- Job: close the outer side of a robot's elbow, over the output of its drive, and turn with the forearm.
- Datum: the elbow's axis is z, pointing outward; the forearm leaves along −x.
- Forearm fitting: a round hub 44.5 mm across and 7 mm thick, from z 0 to 7, with an arm 28 mm wide along −x. Two M3 threads open in its outer face at x −32, y ±7.
- Upper arm: its face lies at z −1, and a step rises round the joint at 50 mm radius. The elbow bends 0 to 130° past it.
- Room: up to z 22.
- Loads: knocks in a fall. Road dust.
- Quantity: 60 a year.

This lid sweeps past the upper arm, so it is round about the elbow's axis: 47 mm in radius, 3 mm inside the step. A shallow elliptical dome, 17 mm high, has no corner to catch and stays well within z 22.

It is printed in PA12 powder with a wall of 2 mm at the rim and the crown, which thins to 1.75 mm between them, about 40 mm from the axis; 60 a year don't pay for a mould.

A slot 29 mm wide and 7 mm high lets the fitting's arm out, with 0.5 mm on each side. The hub fits in the hollow.

Above the slot the dome is thickened round the two screws, down to z 7, so that it rests on the fitting there. Wells 6.5 mm wide leave 2 mm of nylon under the M3 heads.

CAD program (CadQuery, mm):

```python
"""Elbow lid. A dome over the elbow's flange, which turns with the forearm."""

import cadquery as cq

LEFT, RIGHT = -1, 1
SIDES = {LEFT: "left", RIGHT: "right"}
CLEARANCE = {2: 2.4, 2.5: 2.9, 3: 3.4, 4: 4.5, 5: 5.5, 6: 6.6, 8: 9}  # ISO 273, medium
ARM_PLATE = 7
ELBOW_LID_SCREW = -32
COVER_WALL = 2
ELBOW_LID = (47, 17)  # radius, height
FITTING = (28, -62, -95)


def level(z):
    return cq.Workplane("XY", origin=(0, 0, z))


def holes(points, d, z0, z1):
    """Cylinders at points, from z0 to z1."""
    return level(z0).pushPoints(points).circle(d / 2).extrude(z1 - z0)


def screw_wells(body, points, z, seat, outside):
    """Holes through a cover's bosses for M3 screws whose heads lie at seat, all heights measured from z."""
    return (
        body
        .cut(holes(points, CLEARANCE[3], z + seat - 5, z + outside))
        .cut(holes(points, 6.5, z + seat, z + outside))
    )


(r, height), points = ELBOW_LID, [(ELBOW_LID_SCREW, s * 7) for s in SIDES]


def dome(inset):
    return (
        cq.Workplane("XZ")
        .lineTo(r - inset, 0)
        .ellipseArc(r - inset, height - inset, 0, 90)
        .close()
        .revolve(360, (0, 0), (0, 1))
    )


bosses = level(ARM_PLATE).center(ELBOW_LID_SCREW, 0).slot2D(2 * 7 + 2 * 5, 2 * 5, 90).extrude(height)
room = dome(COVER_WALL).cut(bosses)
opening = cq.Workplane("XY").center(-r, 0).rect(2 * r, FITTING[0] + 1).extrude(ARM_PLATE)
# the opening ends at the dome's axis
opening = opening.intersect(cq.Workplane("XY").box(2 * r, 2 * r, ARM_PLATE, centered=(False, True, False)).translate((-2 * r, 0, 0)))

lid = dome(0).cut(room).cut(opening)
lid = screw_wells(lid, points, ARM_PLATE, COVER_WALL, height)

result = lid
```
